In a toy helicopter's gearbox one small wheel has to reverse the drive to the second rotor, running free on a fixed 1 mm steel pin at up to 18,200 rpm with 0.56 mN m, in room air that may be damp. Heights start at the ledge under the wheel, and a roof lies at 8.5 mm. All gears are module 0.25, 20°: the driving pinion (9 teeth, profile shift +0.4, tip radius 1.46) stands 3.13 mm away from 2.85 to 7.65, and the driven gear (110 teeth, shift -0.4) has its axis 15.57 mm away and its teeth from 0.55 to 1.85. A second gear on that same axis, tip radius 13.9 and teeth from 5.95 to 7.25, must not be touched. Yearly need: 200,000.

An idler's tooth count does not change the ratio, so the distances choose it. Fifteen teeth with a shift of +0.2 suit both: 3.00 + 0.15 mm to the pinion and 15.625 - 0.05 mm to the gear, each within 0.02 mm of what is given.

The teeth run for 4.3 mm, from the driven gear's lower face to 2 mm up the pinion, and end about 1.1 mm below the second gear. Above them only a plain neck of 2.6 to 2.7 mm continues. It passes the second gear's tips with about 0.3 mm to spare and makes the wheel 8 mm long, so it stands straight on its pin and the roof keeps it in place.

The bore is 1.05 mm, a close play that keeps both meshes. Moulded acetal runs well on steel with a trace of grease and holds its size in damp air. A short 0.4 mm neck below keeps the teeth off the ledge.

The part in CadQuery (millimetres):

```python
"""Idler. z = 0 is its underside, drawn 0.15 above the ledge: add 0.15 to get the brief's heights."""

from math import acos, cos, degrees, pi, radians, sin, tan
import cadquery as cq

module, pressure_angle, dedendum, backlash = 0.25, 20, 1.35, 0.05
idler_teeth = 15
idler_form = (0.2, 1.1)
idler_teeth_span = (0.4, 4.7)
idler_l = 8
idler_neck_d = 2.6
idler_play = 0.05
pin_d = 1


def polar(radius, angle):
    return radius * cos(radians(angle)), radius * sin(radians(angle))


def toothed(teeth, shift, addendum):
    """The outline of an involute spur gear with one tooth on the x axis. Under the base circle the flanks are radial."""
    pitch_r, alpha = module * teeth / 2, radians(pressure_angle)
    base_r, root, tip = pitch_r * cos(alpha), pitch_r + module * (shift - dedendum), pitch_r + module * (shift + addendum)

    def half_angle(r):
        roll = acos(base_r / max(r, base_r))
        thickness = module * (pi / 2 + 2 * shift * tan(alpha)) - backlash / 2
        return degrees(thickness / (2 * pitch_r) + tan(alpha) - alpha - tan(roll) + roll)

    def flank(middle, side):
        return [polar(r, middle + side * half_angle(r)) for r in (root, *radii)]

    radii = [base_r + (tip - base_r) * (k / 5) ** 2 for k in range(6)]
    outline = cq.Workplane("XY")
    for k in range(teeth):
        middle = 360 * k / teeth
        foot, *rising = flank(middle, -1)
        end, *falling = flank(middle, 1)
        falling.reverse()
        outline = outline.lineTo(*foot) if k else outline.moveTo(*foot)
        outline = (
            outline.lineTo(*rising[0])
            .spline(rising)
            .lineTo(*falling[0])
            .spline(falling)
            .lineTo(*end)
        )
    return outline.close()


low, high = idler_teeth_span
neck_r = idler_neck_d / 2

gear = toothed(idler_teeth, *idler_form).extrude(high - low).translate((0, 0, low))
lower_neck = cq.Workplane("XY").circle(neck_r).extrude(low)
upper_neck = (
    cq.Workplane("XZ")
    .polyline([(0, high), (neck_r + 0.04, high), (neck_r, idler_l), (0, idler_l)])
    .close()
    .revolve(360, (0, 0, 0), (0, 1, 0))
)
bore = cq.Workplane("XY").circle((pin_d + idler_play) / 2).extrude(idler_l)

idler = gear.union(lower_neck).union(upper_neck).cut(bore)
idler = idler.faces("<Z").edges(cq.selectors.RadiusNthSelector(0)).chamfer(0.15)

result = idler
```
